Behind the lamps of a pipe crawler's camera head sit the motor and slip ring that roll the camera. This housing encloses them and hangs the head on its lift. Datum: the roll axis at the joint face of the lamp plate; x forward, z up, mm.

- The lamp plate has a cord seal round a 42 × 72 pocket, which needs a flat face of 48 × 78; M3 threads at y ±28, z ±27; and 3 mm dowels at y ±28, z 0, standing 4 out.
- Contents: 41 wide, z −18.5 to 30.5, with 5.5 mm corners, back to x −36.5.
- The lift's arms turn on 6 mm shoulder screws, M4 × 6, at x −35, z 14, on faces 64 apart.
- A cable gland, M20 × 1.5 with 5 of thread, enters from behind at y 0, z 22.
- Folded, the housing lies over the hull, whose top is at z −23 and ends at x −9.
- Under water, filled to 0.5 bar; the head weighs 1.1 kg. 300 a year.

The hull below decides the outline. The body's underside stops at z −21.5, 1.5 mm above the hull. Only a 4 mm flange goes down to z −40, to cover the seal, and it hangs 5 mm ahead of the hull's nose.

I mill it from 6061 and anodise it: first the outside from behind, then the room from the flange. The room is 42 mm wide, 51.5 high and 38 deep, with 5.5 mm corners for the cutter. That leaves 5 mm at the back for the gland's thread, and 11 mm at each side. The M4 holes for the lift end 9 mm deep, so 2 mm of metal still keeps the water out.

The fill pushes on the joint with 0.05 MPa × 48 × 78 = 187 N, which four M3 screws carry easily. The lower two sit on the flange. For the upper two, the body's corners are cut away down to 18 mm from the joint.

The part in CadQuery (millimetres):

```python
"""Roll housing."""

from math import radians, tan
import cadquery as cq

SIDES = (-1, 1)  # right, left
FIT = 0.05  # play of the dowels, added to their holes
LINK_L = 180
ARM_PIVOT = (-73, 129)
PIVOT_TAP = 7.2
BLOCK_W = 64
BLOCK_X, HEAD_Z = 142, 115
PLATE_H = 80
HOUSING_L, HOUSING_TOP, HOUSING_BOTTOM, HOUSING_FLANGE, HOUSING_STEP = 43, 36, -21.5, 4, 18
ROOM_W = 42
ROOM_TOP = 32.5
ROOM_BOTTOM = -19
ROOM_L = 38
HOUSING_SCREW_Y, HOUSING_SCREW_Z, BLOCK_GLAND_Z = 28, 27, 22
GLAND_D = 20
UPPER_PIN = (ARM_PIVOT[0] + LINK_L - BLOCK_X, ARM_PIVOT[1] - HEAD_Z)
PITCH = {1.6: 0.35, 2: 0.4, 2.5: 0.45, 3: 0.5, 4: 0.7, 6: 1}
CLEAR = {1.6: 1.8, 2: 2.4, 2.5: 2.9, 3: 3.4, 4: 4.5}


def tapped(d, depth):
    """A blind tapped hole down from the origin; its core hole goes 1.5 pitches deeper and ends in the drill's point."""
    pitch = PITCH[d]
    core, drilled = d - pitch, depth + 1.5 * pitch + 0.1
    return (
        cq.Workplane("XZ")
        .polyline([
            (0, 0),
            (d / 2, 0),
            (d / 2, -depth),
            (core / 2, -depth),
            (core / 2, -drilled),
            (0, -drilled - core / 2 * tan(radians(20))),
        ])
        .close()
        .revolve(360, (0, 0), (0, 1))
    )


def housing_screws():
    return [(s * HOUSING_SCREW_Y, b * HOUSING_SCREW_Z) for b in (1, -1) for s in SIDES]


body = (
    cq.Workplane("YZ")
    .center(0, (HOUSING_TOP + HOUSING_BOTTOM) / 2)
    .rect(BLOCK_W, HOUSING_TOP - HOUSING_BOTTOM)
    .extrude(-HOUSING_L)
    .edges("|X and >Z").fillet(9)
    .edges("|X and <Z").fillet(3)
)
flange = cq.Workplane("YZ").rect(BLOCK_W, PLATE_H).extrude(-HOUSING_FLANGE).edges("|X").fillet(9)

# a rebate at each upper corner, for the screws
rebates = (
    cq.Workplane("YZ", origin=(-HOUSING_STEP, 0, 0))
    .pushPoints([(side * (HOUSING_SCREW_Y + 6), HOUSING_SCREW_Z + 6) for side in SIDES])
    .rect(20, 20)
    .extrude(HOUSING_STEP - HOUSING_L)
    .edges("|X").fillet(4.5)
)
room = (
    cq.Workplane("YZ")
    .center(0, (ROOM_TOP + ROOM_BOTTOM) / 2)
    .rect(ROOM_W, ROOM_TOP - ROOM_BOTTOM)
    .extrude(-ROOM_L)
    .edges("|X").fillet(5.5)
)
body = body.union(flange).cut(rebates).cut(room)

body = (
    body.copyWorkplane(cq.Workplane("YZ"))
    .pushPoints(housing_screws())
    .hole(CLEAR[3], HOUSING_STEP)
)
body = (
    body.copyWorkplane(cq.Workplane("YZ"))
    .pushPoints([(s * HOUSING_SCREW_Y, 0) for s in SIDES])
    .cskHole(3 + FIT, 3 + FIT + 2 * 0.3, 90, 5)
)
body = (
    body.copyWorkplane(cq.Workplane("YZ", origin=(-HOUSING_L, 0, BLOCK_GLAND_Z)))
    .circle(GLAND_D / 2)
    .cutBlind(HOUSING_L - ROOM_L)
)
for s in SIDES:
    body = body.cut(
        tapped(4, PIVOT_TAP)
        .rotate((0, 0, 0), (1, 0, 0), -90 * s)
        .translate((UPPER_PIN[0], s * BLOCK_W / 2, UPPER_PIN[1]))
    )

result = body
```
